This tray carries a 7 kg wire feeder on top of a welding robot's elbow, and runs on to the rear under the plugs, hoses and 16 mm welding lead that enter the feeder from behind. From the elbow axis and the forearm's middle plane, the feeder stands on four M6 screws on 250 × 140 mm, centred 79 mm ahead and 28 mm to the far side, and below the tray a channel 193 mm wide, centred on the same line and 267 mm high at its edges, runs from 105 mm behind to 217 mm ahead and offers M5 nuts in its sides, 260 mm up, 42 mm behind and 202 mm ahead. The upper arm swings past 78 mm to the near side, but a stop on it with a 44 mm ring, 438 mm from the elbow axis, reaches in to 46 mm. The swing doubles the feeder's weight, and 400 are made a year.

A single laser-cut blank of 3 mm DC01 is bent into a tray and powder coated. It is 200 mm wide, which leaves 6 mm from its near wall to the upper arm. The arm's stop ring reaches in past that wall, but comes no nearer to the elbow axis than 416 mm. The tail ends at 410 mm, so 6 mm is left there too. The tongue reaches 417 mm and is therefore set to the far side, 41 mm clear of the ring.

The deck is 491 mm long and overhangs the channel behind. Bare sheet would flap there, so 21 mm skirts are bent down along both sides. They raise the section's second moment from 450 to about 13,500 mm⁴, some 30 times. The skirts also reach over the channel, with 0.5 mm a side, and take the M5 screws. The holes sit 260 mm up, clear of the bend.

Clinch nuts in the deck take the feeder's screws, as the underside can't be reached once the tray is on.

At the rear a 73 mm tail slopes down by 23° and ends in a lipped tongue; the tail has two Ø9 holes. The skirts stop 7 mm short of that bend on either side, as the tail folds down toward them and their lower edges would otherwise overlap by 6 mm. As drawn, over 7 mm stays open between them.

The model, in FreeCAD:

```python
"""Feeder bracket."""

import FreeCAD as App
import Part
from FreeCAD import Vector


def top(z, x=0, y=0):
    return App.Placement(Vector(x, y, z), App.Rotation())


def under(z, x=0, y=0):
    return App.Placement(Vector(x, y, z), App.Rotation(Vector(1, 0, 0), 180))


def near(y, x=0, z=0):
    return App.Placement(Vector(x, y, z), App.Rotation(Vector(1, 0, 0), 90))


def far(y, x=0, z=0):
    return App.Placement(Vector(x, y, z), App.Rotation(Vector(1, 0, 0), -90))


def corners(length, width):
    return [(-length / 2, -width / 2), (length / 2, -width / 2), (length / 2, width / 2), (-length / 2, width / 2)]


CLEAR = {3: 3.4, 4: 4.5, 5: 5.5, 6: 6.6, 8: 9, 10: 11, 14: 15.5, 16: 18}
CLINCH_HOLE = {3: 4.2, 4: 5.4, 5: 6.4, 6: 8.7}

BRACKET_SHEET, BRACKET_BEND, BRACKET_X, BRACKET_Y, BRACKET_WIDTH, BRACKET_Z = 3, 3, (-260, 231), 28, 200, 273  # set off to clear the upper arm
BRACKET_SKIRT, TAIL_ANGLE, TAIL_LENGTH, TONGUE = 21, 23, 73, (12, 124, 24)  # tongue: length, width, lip
TAIL_NOTCH = 7  # the skirts are parted at the knee
SKIRT_Z, SKIRT_SCREWS, SKIRT_HOLES = 260, (-42, 202), (-143, -94, 101, 153)
TAIL_HOLES = [(42, -35), (42, 35)]
FEEDER_X = (-77, 235)
FEEDER_FEET = corners(250, 140)
# holes: face, points, diameter, depth
FEEDER_NUTS = (top(BRACKET_Z, sum(FEEDER_X) / 2, BRACKET_Y), FEEDER_FEET, CLINCH_HOLE[6], BRACKET_SHEET)
SKIRT_DRILLS = [(side(BRACKET_Y + s * BRACKET_WIDTH / 2, 0, SKIRT_Z), [(x, 0) for x in places], d, BRACKET_SHEET)
                for side, s in ((near, -1), (far, 1))
                for places, d in ((SKIRT_SCREWS, CLEAR[5]), (SKIRT_HOLES, CLEAR[6]))]


def drills(face, points, d, depth):
    """Cylinders that cut holes through a sheet, with 1 mm to spare at both ends."""
    return [Part.makeCylinder(d / 2, depth + 2, Vector(x, y, -depth - 1)).transformed(face.toMatrix()) for x, y in points]


def flange(root, length, sheet, radius, leg, angle=90):
    """Bends a flange: root lies on the inner face where the bend starts, x away from the sheet, z into the bend. Gives its solids and the inner face of the leg."""
    edge = Part.Face(Part.makePolygon([
        Vector(0, -length / 2, -sheet),
        Vector(0, length / 2, -sheet),
        Vector(0, length / 2, 0),
        Vector(0, -length / 2, 0),
        Vector(0, -length / 2, -sheet),
    ]))
    bend = edge.revolve(Vector(0, 0, radius), Vector(0, -1, 0), angle)
    turn = App.Placement(Vector(0, 0, 0), App.Rotation(Vector(0, 1, 0), -angle), Vector(0, 0, radius))
    inner = root * turn
    plate = Part.makeBox(leg, length, sheet, Vector(0, -length / 2, -sheet))
    return [bend.transformed(root.toMatrix()), plate.transformed(inner.toMatrix())], inner


def edge_of(face, x, y, angle):
    return face * App.Placement(Vector(x, y, 0), App.Rotation(Vector(0, 0, 1), angle))


def tray_size(outside, sheet, radius):
    """The flat between two bends."""
    return outside - 2 * (sheet + radius)


t, r = BRACKET_SHEET, BRACKET_BEND
length, width, leg = BRACKET_X[1] - BRACKET_X[0], tray_size(BRACKET_WIDTH, t, r), BRACKET_SKIRT - t - r
deck = under(BRACKET_Z - t, sum(BRACKET_X) / 2, BRACKET_Y)
plate = Part.makeBox(length, width, t, Vector(-length / 2, -width / 2, -t)).transformed(deck.toMatrix())

solids, tail = flange(edge_of(deck, -length / 2, 0, 180), width, t, r, TAIL_LENGTH, TAIL_ANGLE)
for s in (-1, 1):
    solids += flange(edge_of(deck, TAIL_NOTCH / 2, s * width / 2, s * 90), length - TAIL_NOTCH, t, r, leg)[0]
    solids += flange(edge_of(tail, (TAIL_LENGTH + TAIL_NOTCH) / 2, s * width / 2, s * 90), TAIL_LENGTH - TAIL_NOTCH, t, r, leg)[0]

tongue = edge_of(tail, TAIL_LENGTH + TONGUE[0], (width - TONGUE[1]) / 2 - t, 0)
solids.append(Part.makeBox(TONGUE[0], TONGUE[1], t, Vector(-TONGUE[0], -TONGUE[1] / 2, -t)).transformed(tongue.toMatrix()))
solids += flange(tongue, TONGUE[1], t, r, TONGUE[2])[0]
bracket = plate.multiFuse(solids).removeSplitter()

holes = []
for hole in [(tail, TAIL_HOLES, CLEAR[8], t), FEEDER_NUTS, *SKIRT_DRILLS]:
    holes += drills(*hole)

result = bracket.cut(Part.makeCompound(holes))
Part.show(result)
```
